- Removable cover over the equipment opening of a one-metre unmanned survey boat. It keeps out spray and brief immersion, and is lifted off by hand.
- Datum: centre of the raised coaming's flat top; x forward, y to port. The opening is 344 × 212 mm. The coaming is 394 × 262 at its top and 406 × 274 at the deck, 16 mm lower.
- Ten M5 screws at (±177.1, ±111.1), (±59, ±117) and (±183, 0). Their nuts stop the cover's underside 4 mm above the coaming, on a sponge seal along the screw line.
- The deck is flat to 217 mm ahead, 223 aft and 152 to each side.
- Cables lie 30 mm below the coaming's top.
- A 100 mm long, 25 mm thick riser is stowed across the underside at x = 80, on two glued clips at y = ±22.
- Sun, rain, river water. 150 a year; no hard tooling of this size.

The cover must lie flat on ten nuts, shed water past the seal and offer a grip without anything standing up. ASA sheet stands sunlight, and forming it over a plug needs no hard tool. The wall is 3 mm, but the wells' skin has about 1.8 times the area of their mouths, so forming thins it there to about 1.6 mm on average. That is still enough to lift a cover of half a kilo by.

The rim measures 426 × 294 mm and leans 30 degrees, so the shell releases from its plug. It ends 2 mm above the deck and shields the coaming and sponge from spray.

For lifting, two wells of 64 × 28 mm are sunk 18 mm deep on either side of an 18 mm web, which the fingers pinch. Their walls lean 5 degrees for release. Their undersides hang 14 mm below the coaming's top, clear of the cables at 30.

The ten 5.5 mm holes are drilled in a jig after forming, through the flat top. The underside ahead of the wells stays flat for the riser's clips.

The part in CadQuery (millimetres):

```python
"""Hatch, drawn in the boat's coordinates: the brief's datum, the centre of the coaming's top, lies at (463, 0, 291)."""

import math
import cadquery as cq

DECK = 275
HATCH_X, HATCH_L, HATCH_W, HATCH_R = 463, 426, 294, 50
HATCH_WALL, HATCH_LEAN, HATCH_GAP = 3, 30, 2
FINGER_WELL, FINGER_WEB, FINGER_DEPTH, FINGER_LEAN = (64, 28, 12), 18, 12, 5  # two wells in the middle, and the web to lift the lid by
FINGER_DEPTH = 18
COAMING_H = 16
HATCH_SCREW_IN = 30
HATCH_STATIONS = (-1, -1 / 3, 1 / 3, 1)  # the screws along each side, evenly from corner to corner
SPONGE_GAP = 4
COAMING = DECK + COAMING_H
LID = COAMING + SPONGE_GAP  # the lid's underside


def cos(a):
    return math.cos(math.radians(a))


def tan(a):
    return math.tan(math.radians(a))


def rounded_rect(x, y, length, width, radius):
    return cq.Sketch().push([(x, y)]).rect(length, width).reset().vertices().fillet(radius).reset()


def hatch_plan(inset=0):
    return rounded_rect(HATCH_X, 0, HATCH_L - 2 * inset, HATCH_W - 2 * inset, HATCH_R - inset)


def mesa(foot, z0, z1, lean, radius):
    """An outline raised (or sunk) from z0 to z1, with leaning sides and a round shoulder."""
    return (
        cq.Workplane("XY", origin=(0, 0, z0))
        .placeSketch(foot)
        .extrude(z1 - z0, taper=lean)
        .faces(">Z" if z1 > z0 else "<Z")
        .edges()
        .fillet(radius)
    )


def mitre(wall, lean):
    """How far the foot of a leaning wall moves in, from its outer to its inner face."""
    return wall * tan(45 - lean / 2)


def feet_on(body):
    """The edges where sunk shapes meet the level top face."""
    return [e for w in body.faces(">Z").val().innerWires() for e in w.Edges()]


CORNER_SCREW = (HATCH_R - HATCH_SCREW_IN) * cos(45) - HATCH_R
HATCH_SCREWS = [(HATCH_X + u * (HATCH_L / 2 + (CORNER_SCREW if v else -HATCH_SCREW_IN)), v * (HATCH_W / 2 + (CORNER_SCREW if abs(u) == 1 else -HATCH_SCREW_IN)))
                for u in HATCH_STATIONS for v in (-1, 0, 1) if abs(u) == 1 or v]


def finger_well(side, grow):
    length, width, corner = FINGER_WELL
    return rounded_rect(HATCH_X, side * (FINGER_WEB + width) / 2, length + 2 * grow, width + 2 * grow, corner + grow)


def hatch_body(wall):
    """The lid as a solid, up from its rim: wall 0 gives its outside, HATCH_WALL its inside."""
    low, top = DECK + HATCH_GAP, LID + HATCH_WALL - wall
    body = mesa(hatch_plan(wall / cos(HATCH_LEAN)), low, top, HATCH_LEAN, 12 - wall)
    for side in (1, -1):
        body = body.cut(mesa(finger_well(side, mitre(wall, FINGER_LEAN)), top, top - FINGER_DEPTH, FINGER_LEAN, 5 + wall))
    return body.newObject(feet_on(body)).fillet(5 - wall)


result = (
    hatch_body(0)
    .cut(hatch_body(HATCH_WALL))
    .copyWorkplane(cq.Workplane("XY", origin=(0, 0, LID + HATCH_WALL)))
    .pushPoints(HATCH_SCREWS)
    .hole(5.5, 2 * HATCH_WALL)
)
```
